- Body and four diagonal arms of an indoor quadcopter; 300 a year.
- Datum: centre of the body, underside z = 0, rear +y.
- At each arm's end (radius 114 mm) a 4 ±0.08 mm tube enters, axis z 4.5, inner end at radius 103. A 1.7 mm tapping screw from below bites in it at radius 107.5.
- Two 1.3 mm leads enter above the tube, 2.4 mm either side of it, z 8.4.
- Battery 18 x 58 x 7.4 mm on an 18 x 24 x 1 mm pad, slid in from the rear and strapped; rear end at y 33.5.
- Board tray on top, underside z 15.6: M2 screws, with nuts below, on a 49 mm square; blind slots 3 x 2.4 mm, 2.4 deep, along the diagonals on a 54.8 mm square; lugs reaching 34.5 mm from the centre, at ±11 mm.
- Worst load: 15 N upward on one arm, at radius 168.
- The maker's machine takes 200 x 200 mm.

One PLA print, 168 mm square, fits the machine and needs no joints between arms and body. It prints on its flat underside.

The load gives 1.86 N·m at the arm's root, radius 44. A tapered lattice girder, 15 x 15.6 mm there and 10 x 10 mm at the tip, carries it: about 131 N in chords 14.2 mm apart, or 24 MPa in the upper pair before local bending. Diagonal ties over and under the battery link opposite arms, so that a one-corner load twists the body less.

The last 13 mm of each arm are a block, not a lattice, with a 4.4 mm bore for the tube. Printed holes tend to come out 0.1 to 0.2 mm small. A 4.1 mm bore, which leaves the largest tube only 0.02 mm even at full size, would then be up to 0.18 mm too tight for it. The 4.4 mm bore comes out at 4.2 to 4.3 mm and takes that tube undrilled, with at least 0.12 mm to spare; the smallest tube has up to 0.38 mm of play. The screw's hole is 2 mm, so the screw grips only the tube and pulls it onto the bore's floor.

The rear arch is 19.4 mm wide for the 18 mm battery, and a stop meets its front end. Corner shelves take the tray's screws and carry 2 mm pegs for its slots. A portal over the battery holds up the crossing ties, which keeps their printed bridges short.

CAD program (CadQuery, mm):

```python
"""Frame."""

import math
import cadquery as cq

FRAME_Z = 22
CAGE, CAGE_H, RIM_W = 73, 15.6, 3
SILL_H, LINTEL_H, POST_W, POST_AT = 1.8, 2.4, 2.6, 11
ARCH_R, ARCH_RISE, BRIDGE = 3, 3.5, 10
ROOT_W, TIP_W, TIP_H, EDGE = 15, 10, 10, 0.6
ARM_ROOT, ARM_TIP = CAGE / math.sqrt(2) - ROOT_W / 2, 114
TRUSS_FROM, TRUSS_PITCH, TRUSS_BAYS = 47, 9, 6
TRUSS_TO = TRUSS_FROM + TRUSS_BAYS * TRUSS_PITCH
ARM_WALL, CHORD_H, CHORD_W, STRUT = 1.2, 1.2, 2, 1.2
TOP_CHORD_H, LAYER, LATTICE_R = 1.6, 0.3, 0.6  # the nozzle rounds the lattice's corners
ROOF_BARS = [(42, 45.5, 13.2), (54.5, 56.5, 12.9), (64, 66.5, 12), (71, 74, 11.7)]  # from, to and underside
ROOF_RIBS = [(45, 55.5, 13.5), (55.5, 65, 13.2)]
SOLE_W = 2.8  # the lower chords
TIP_PAD_L, TIP_PAD_W, TIP_PAD_TOP, DIMPLE_D, DIMPLE_DEPTH = 11, 6.4, 11.7, 3, 0.9
RECESS_Y, RECESS_Z = 3.4, (2.1, 5.1)  # back wall of the recess in each side of an arm's tip
STUB_SCREW_AT = 107.5
STUB_SCREW_HOLE = 2
SHELF_FROM, SHELF_T, CORBEL_T, DOOR_W = 31.8, 2.4, 1.8, 9.2
PEG_AT, PEG_D, PEG_H = 27.4, 2, 1.8
BRACE_W, BRACE_H, FORK_W, PILLAR_AT, HAUNCH = 2.2, 2.1, 1.8, 16, 2.7  # the cage's cross bracing
PORTAL_AT, PORTAL_W, PORTAL_T, PORTAL_HAUNCH = 9.5, 2.4, 0.9, 3.9
TONGUE_W, STOP_W, STOP_H = 3, 8, 5.4
BOLT_AT = 24.5
BOLT_HOLE = 2.2
STUB_Z = 26.5
STUB_D = 4
STUB_BORE = 4.4  # prints 0.1 to 0.2 small, and still takes drawn tube of 4 +-0.08, anodised
BORE_Z = STUB_Z - FRAME_Z + (STUB_BORE - STUB_D) / 2
SLEEVE_W = 6.4
WIRE_D = 1.3
WIRE_Y, WIRE_Z, WIRE_WAY = 2.4, STUB_Z + SLEEVE_W / 2 + WIRE_D / 2 + 0.05, 1.7
CELL = (18, 58, 7.4)
CELL_REAR = CAGE / 2 - RIM_W
PAD = (18, 24, 1)
CELL_FRONT = CELL_REAR - CELL[1]
LOW = (True, True, False)


def arm_height(x):
    return CAGE_H + (TIP_H - CAGE_H) * (x - ARM_ROOT) / (ARM_TIP - ARM_ROOT)


def arm_half(x):
    return (ROOT_W + (TIP_W - ROOT_W) * (x - ARM_ROOT) / (ARM_TIP - ARM_ROOT)) / 2


def tapered(flank, near, far, floor):
    """A body that tapers as the arm does, from near to far and from floor up. The points of its flank run upward, measured from the arm's upper edge."""
    flank = [(arm_half(near) + y, arm_height(near) + z) for y, z in flank]
    way = cq.Vector(far - near, arm_half(far) - arm_half(near), arm_height(far) - arm_height(near))
    points = [(-1, -1), (flank[0][0], -1), *flank, (-1, flank[-1][1])]
    profile = cq.Wire.makePolygon([cq.Vector(near, y, z) for y, z in points], close=True)
    half_space = cq.Workplane(origin=(near - 1, 0, floor)).box(far - near + 2, ROOT_W, 2 * CAGE_H, centered=False)
    return (
        cq.Workplane(obj=cq.Solid.extrudeLinear(profile, [], way))
        .intersect(half_space)
        .mirror("XZ", union=True)
    )


def warren(start, pitch, bays, low, high, strut):
    """The triangular openings of a Warren truss; low and high give the inner edges of its chords along it."""
    openings, inset = [], strut * 0.58
    for k in range(2 * bays - 1):
        x = start + (k + 1) * pitch / 2
        half, floor, ceiling = pitch / 2 - inset, low(x), high(x + pitch / 2)
        drop = (ceiling - floor) * inset / (pitch / 2)
        openings.append([(x - half, ceiling), (x, floor + drop), (x + half, ceiling)] if k % 2 else [(x - half, floor), (x + half, floor), (x, ceiling - drop)])
    return openings


def arm_room():
    """The girder's room. It is open on top between two chords that widen at 45 degrees; the cross bars and middle ribs
    that span it have level undersides, which print as bridges."""
    room = tapered([(-ARM_WALL, -TOP_CHORD_H), (-CHORD_W, CHORD_W - ARM_WALL - TOP_CHORD_H), (-CHORD_W, 1)], ARM_ROOT - 1, TRUSS_TO, CHORD_H)
    for members, width in ((ROOF_BARS, 2 * ROOT_W), (ROOF_RIBS, STRUT)):
        for near, far, under in members:
            room = room.cut(cq.Workplane(origin=(near, 0, under)).box(far - near, width, CAGE_H, centered=(False, True, False)))
    return room


def truss_arm():
    """One arm along +x: a tapered box girder with a solid tip for the stub."""
    arm = tapered([(0, -EDGE), (-EDGE, 0)], ARM_ROOT, ARM_TIP, 0).cut(arm_room())
    sides = cq.Workplane("XZ", origin=(0, ROOT_W, 0))
    for opening in warren(TRUSS_FROM, TRUSS_PITCH, TRUSS_BAYS, lambda x: CHORD_H + LAYER, lambda x: (arm_height(x) - TOP_CHORD_H) // LAYER * LAYER, STRUT):
        sides = sides.polyline(opening).close()
    arm = arm.cut(sides.extrude(2 * ROOT_W).edges("|Y").fillet(LATTICE_R))
    # Lattice of the underside
    underside = cq.Workplane()
    for opening in warren(ARM_ROOT + 1, 2 * TRUSS_PITCH, TRUSS_BAYS // 2, lambda x: -1, lambda x: 1, 2 * STRUT):
        underside = underside.polyline([(x, side * (arm_half(x) - SOLE_W)) for x, side in opening]).close()
    arm = arm.cut(underside.extrude(CHORD_H + 0.1).edges("|Z").fillet(LATTICE_R))
    # Tip: a pad on top, and a recess in each side
    pad = cq.Workplane(origin=(STUB_SCREW_AT, 0, TIP_H - 1)).box(TIP_PAD_L, TIP_PAD_W, TIP_PAD_TOP - TIP_H + 1, centered=LOW)
    recesses = (
        cq.Workplane("YZ", origin=(STUB_SCREW_AT - TIP_PAD_L / 2 + 0.5, 0, 0))
        .polyline([(RECESS_Y, RECESS_Z[0]), (TIP_W, RECESS_Z[0]), (TIP_W, RECESS_Z[1] + TIP_W - RECESS_Y), (RECESS_Y, RECESS_Z[1])])  # sloping roof
        .close()
        .extrude(TIP_PAD_L - 1)
        .mirror("XZ", union=True)
    )
    arm = arm.union(pad).cut(recesses)
    # Bore for the stub, and ways for the two leads
    arm = arm.copyWorkplane(cq.Workplane("YZ", origin=(ARM_TIP, 0, BORE_Z))).cskHole(STUB_BORE, STUB_BORE + 0.6, 90, ARM_TIP - TRUSS_TO + 0.5)
    ways = (
        cq.Workplane("YZ", origin=(ARM_TIP, 0, WIRE_Z - FRAME_Z - 0.1))
        .pushPoints([(-WIRE_Y, 0), (WIRE_Y, 0)])
        .rect(WIRE_WAY, WIRE_WAY)
        .extrude(-(ARM_TIP - TRUSS_TO + 0.5))
    )
    arm = arm.cut(ways)
    # The cross screw bites in the stub alone, and so clamps it on the bore's floor whatever the play
    return arm.copyWorkplane(cq.Workplane(origin=(STUB_SCREW_AT, 0, TIP_PAD_TOP))).cboreHole(STUB_SCREW_HOLE, DIMPLE_D, DIMPLE_DEPTH, TIP_PAD_TOP)


def octagon(inset):
    half, corner = CAGE / 2 - inset, (ARM_ROOT - inset) * math.sqrt(2)
    cut = corner - half
    return [(half, -cut), (half, cut), (cut, half), (-cut, half), (-half, cut), (-half, -cut), (-cut, -half), (cut, -half)]


def corner_shelf():
    """Two corbels inside a corner of the cage, along +x, and the shelf that they carry for the tray's screw."""
    wall, under = ARM_ROOT - RIM_W, CAGE_H - SHELF_T
    corbels = (
        cq.Workplane("XZ", origin=(0, DOOR_W / 2 + CORBEL_T, 0))
        .polyline([(SHELF_FROM, under), (wall + 1, under - (wall + 1 - SHELF_FROM)), (wall + 1, under)])
        .close()
        .extrude(CORBEL_T)
        .mirror("XZ", union=True)
    )
    shelf = (
        cq.Workplane(origin=(SHELF_FROM, 0, under))
        .box(wall + 1 - SHELF_FROM, DOOR_W + 2 * CORBEL_T, SHELF_T, centered=(False, True, False))
        .union(corbels)
    )
    # The screw's hole begins as a slot and a square, one layer each, which print as bridges
    bolt = cq.Workplane(origin=(BOLT_AT * math.sqrt(2), 0, under))
    shelf = (
        shelf.cut(bolt.box(BOLT_HOLE + LAYER, DOOR_W, LAYER, centered=LOW, combine=False))
        .cut(bolt.box(BOLT_HOLE + LAYER, BOLT_HOLE + LAYER, 2 * LAYER, centered=LOW, combine=False))
        .cut(bolt.circle(BOLT_HOLE / 2).extrude(SHELF_T, combine=False))
    )
    peg = cq.Workplane(origin=(PEG_AT * math.sqrt(2), 0, CAGE_H)).circle(PEG_D / 2).extrude(PEG_H)
    return shelf.union(peg).faces(">Z").edges().chamfer(0.4)


def cross_brace():
    """Half a diagonal of the cage, along +x. It carries the arm's chords on to the opposite arm, over and under the cell, so that the cage
    twists less. The lower tie forks round the nut of the tray's screw; a pillar holds up the upper one and guides the cell."""
    inner, outer, under = PILLAR_AT - BRACE_W / 2, PILLAR_AT + BRACE_W / 2, CAGE_H - BRACE_H
    wall, spread = ARM_ROOT - RIM_W / 2, ROOT_W / 2 - FORK_W / 2
    brace = (
        cq.Workplane("XZ", origin=(0, BRACE_W / 2, 0))
        .polyline([(0, 0), (outer, 0), (outer, under - HAUNCH), (outer + HAUNCH, under), (SHELF_FROM + 0.5, under), (SHELF_FROM + 0.5, CAGE_H), (0, CAGE_H), (0, under + LAYER),
                   (inner - HAUNCH - LAYER, under + LAYER), (inner, under - HAUNCH), (inner, SILL_H), (0, SILL_H)])
        .close()
        .extrude(BRACE_W)
    )
    fork = (
        cq.Workplane()
        .polyline([(PILLAR_AT, -FORK_W / 2), (wall, spread - FORK_W / 2), (wall, spread + FORK_W / 2), (PILLAR_AT, FORK_W / 2)])
        .close()
        .extrude(SILL_H)
        .mirror("XZ", union=True)
    )
    return brace.union(fork)


def half_portal():
    """Half the portal over the cell, along +x, with a rail to its two pillars. The upper ties cross on it, so that no bridge is longer than 12."""
    inner, outer, under = PORTAL_AT, PORTAL_AT + ARM_WALL, CAGE_H - BRACE_H
    portal = (
        cq.Workplane("XZ", origin=(0, PORTAL_W / 2, 0))
        .polyline([(PAD[0] / 2, 0), (outer, 0), (outer, under + PORTAL_T), (0, under + PORTAL_T), (0, under), (inner - PORTAL_HAUNCH, under), (inner, under - PORTAL_HAUNCH),
                   (inner, SILL_H), (PAD[0] / 2, SILL_H)])
        .close()
        .extrude(PORTAL_W)
    )
    rail = cq.Workplane(origin=(outer - PORTAL_T, 0, under)).box(PORTAL_T, 2 * outer, PORTAL_T, centered=(False, True, False))
    return portal.union(rail)


arm, shelf, brace, portal = truss_arm(), corner_shelf(), cross_brace(), half_portal()
clear_h, side_end = CAGE_H - SILL_H - LINTEL_H, octagon(RIM_W)[1][1] - 0.8
jamb, crown = POST_AT - POST_W / 2, CAGE_H - LINTEL_H
frame = (
    cq.Workplane()
    .polyline(octagon(0))
    .close()
    .polyline(octagon(RIM_W))
    .close()
    .extrude(CAGE_H)
    .faces(">Z")
    .edges(">X or <X or >Y or <Y")
    .chamfer(EDGE)
)

# Three openings in each side, the middle one arched, and a door into each arm
spring = crown - ARCH_RISE
arch = (
    cq.Workplane("XZ", origin=(0, CAGE, 0))
    .polyline([(-jamb, SILL_H), (jamb, SILL_H), (jamb, spring), (BRIDGE / 2, crown), (-BRIDGE / 2, crown), (-jamb, spring)])  # straight haunches
    .close()
    .extrude(2 * CAGE)
    .edges(cq.selectors.BoxSelector((-jamb - 1, -1, spring - 1), (jamb + 1, 1, spring + 1)))
    .fillet(ARCH_R)
)
windows = (
    cq.Workplane("XZ", origin=(0, CAGE, SILL_H + clear_h / 2))
    .pushPoints([(side * (side_end + POST_AT + POST_W / 2) / 2, 0) for side in (-1, 1)])
    .rect(side_end - POST_AT - POST_W / 2, clear_h)
    .extrude(2 * CAGE)
)
for opening in (arch, windows):
    frame = frame.cut(opening).cut(opening.rotate((0, 0, 0), (0, 0, 1), 90))
doors = (
    cq.Workplane(origin=(0, 0, SILL_H))
    .polarArray(ARM_ROOT - RIM_W / 2, 45, 360, 4)
    .box(RIM_W + 1, DOOR_W, clear_h, centered=LOW)
)
frame = frame.cut(doors)

# Floor of the cell's bay, and a tongue that carries its front stop
floor = cq.Workplane().rect(PAD[0], PAD[1]).rect(PAD[0] - 4, PAD[1] - 5).extrude(SILL_H)
tongue_l = (CAGE - PAD[1]) / 2
tongue = cq.Workplane(origin=(0, 1 - PAD[1] / 2 - tongue_l / 2, 0)).box(TONGUE_W, tongue_l, SILL_H, centered=LOW)
stop = cq.Workplane(origin=(0, CELL_FRONT - ARM_WALL / 2, 0)).box(STOP_W, ARM_WALL, STOP_H, centered=LOW)
frame = frame.union(floor).union(tongue).union(stop)

for angle in (45, 135, 225, 315):
    for part in (arm, shelf, brace):
        frame = frame.union(part.rotate((0, 0, 0), (0, 0, 1), angle))
for angle in (0, 180):
    frame = frame.union(portal.rotate((0, 0, 0), (0, 0, 1), angle))

result = frame
```
